- Holds a cart's 24 lead-acid cells as one block that a sling can lift.
- Cells: 158 × 157 × 260 high, bottom edges bevelled by 4, 18 kg each, eight by three at a pitch of 159. Their posts stand 12 above the lids, with links across the tops.
- Datum: middle of the tray's underside.
- It stands in a drawer 491 wide inside, between stops 1398 apart.
- Separate end plates, 4 thick, close the cell space at 636 each way. Beyond one of them a fuse needs 44 mm.
- The sling's four hooks need 25 mm holes at x = ±668, 235 up. Doubling plates are welded there.
- About 490 kg in all when lifted.
- Acid or condensed water may collect.
- 40 a year.

Floor and both long walls are one sheet of 4 mm S235, folded to a trough, so no seam runs under the cells. The inside is 477 wide, three pitches, and the outside 485, which leaves 3 each side in the drawer.

The trough is 1392 long, also with 3 to spare at each end. That is 60 more at each end than the cells need. These tails take the fuse, and they put the hook holes outside the end plates, where hooks can't touch a cell. A stiff tray on four hooks can hang from two opposite ones, so each hole must carry about 490 × 9.81/2 = 2.4 kN. The 22.5 mm of wall above the hole takes that even without its doubling plate, at 2400/(2 × 22.5 × 4) = 13 MPa in shear.

The walls are 270 high. They stand 6 above the cell lids, so the cells can't tip out, and 6 below the tops of the posts, so links and leads pass over them without touching steel.

A 12 mm hole in the middle of the floor drains water, and acid too if a cell leaks, so drips under the cart must be treated as acid. After the ends and doubling plates are welded in, the tray is blasted and coated with an acid-proof two-pack epoxy, inside and out and on the edges of the holes. Plain paint doesn't withstand acid, which would then eat the steel that carries the cells. Where a hook or a cell chips the coat, it is touched up with the same epoxy.

The model, in CadQuery:

```python
"""Battery tray, coated all over with acid-proof epoxy once it is welded."""

import cadquery as cq

CELL_PITCH = 159
CELL_COLUMNS = 8
CELL_ROWS = 3
TRAY_T = 4
TRAY_RADIUS = 4
TRAY_H = 270
TRAY_TAIL = 60
DRAIN_D = 12
TRAY_ROOM_L, TRAY_W = CELL_COLUMNS * CELL_PITCH, CELL_ROWS * CELL_PITCH + 2 * TRAY_T
TRAY_L = TRAY_ROOM_L + 2 * TRAY_TAIL
EYE_HOLE = 25
EYE_X = 668
EYE_DROP = 35
SIDES = (-1, 1)


EYE_SPOTS = [(s * EYE_X, TRAY_H - EYE_DROP) for s in SIDES]

room = (
    cq.Workplane("XY", origin=(0, 0, TRAY_T))
    .box(TRAY_L, TRAY_W - 2 * TRAY_T, TRAY_H, centered=(True, True, False))
    .edges("|X and <Z")
    .fillet(TRAY_RADIUS)
)
drain = cq.Workplane("XY").circle(DRAIN_D / 2).extrude(TRAY_T, both=True)
eyes = cq.Workplane("XZ").pushPoints(EYE_SPOTS).circle(EYE_HOLE / 2).extrude(TRAY_W, both=True)

tray = (
    cq.Workplane("XY")
    .box(TRAY_L, TRAY_W, TRAY_H, centered=(True, True, False))
    .edges("|X and <Z")
    .fillet(TRAY_RADIUS + TRAY_T)
    .cut(room)
    .cut(drain)
    .cut(eyes)
)

result = tray
```
